The roof of a plastic lid sits about 5 mm above a plate at 105 °C, and people touch its outside. This part goes under the roof to keep it cooler. From the centre of the plate below:

- flat roof area: 76 mm wide, reaching 25 mm back and 24.3 mm forward at the front corners;
- four plastic studs hang from the roof at (±33.5, ±8), up to 2.6 mm thick;
- four springs, 6.2 mm wide, press against the roof at (±33.5, ±20.5) with about 1 N each at most, and should not bear on bare plastic;
- the plate's parts stand 0.9 mm below this part and can rise to touch it, so it must take almost no height;
- 4,000 a year.

Heat crosses the gap partly as radiation, and a bright metal face throws most of that back. Aluminium also spreads what does arrive, so the roof has less of a hot spot over the heater. Foil 0.1 mm thick does this and takes next to nothing from the plate's travel.

The outline is 74 × 48 mm with corners of 2 mm radius. It stays on the flat of the roof and reaches just past all four springs, whose outer edges lie at 36.6 and 23.6 mm from the centre. So each spring bears on metal.

Four 2.9 mm holes pass over the studs and also locate the foil as it is stuck on. It comes as bright self-adhesive foil, and one stroke of a die cuts outline and holes together.

CAD program (OpenSCAD, mm):

```openscad
// Lid shield. Bright foil under the roof: it throws the plate's heat back and spreads the rest.

$fn = 96;

carrier_x = 33.5;
shield = [74, 48, 0.1];
shield_r = 2;
stud_y = 8;
stud_hole = 2.9;
studs = [for (x = [-carrier_x, carrier_x], y = [-stud_y, stud_y]) [x, y]];

linear_extrude(shield[2])
    difference() {
        offset(r = shield_r)
            square([shield[0] - 2 * shield_r, shield[1] - 2 * shield_r], center = true);
        for (p = studs)
            translate(p) circle(d = stud_hole);
    }
```
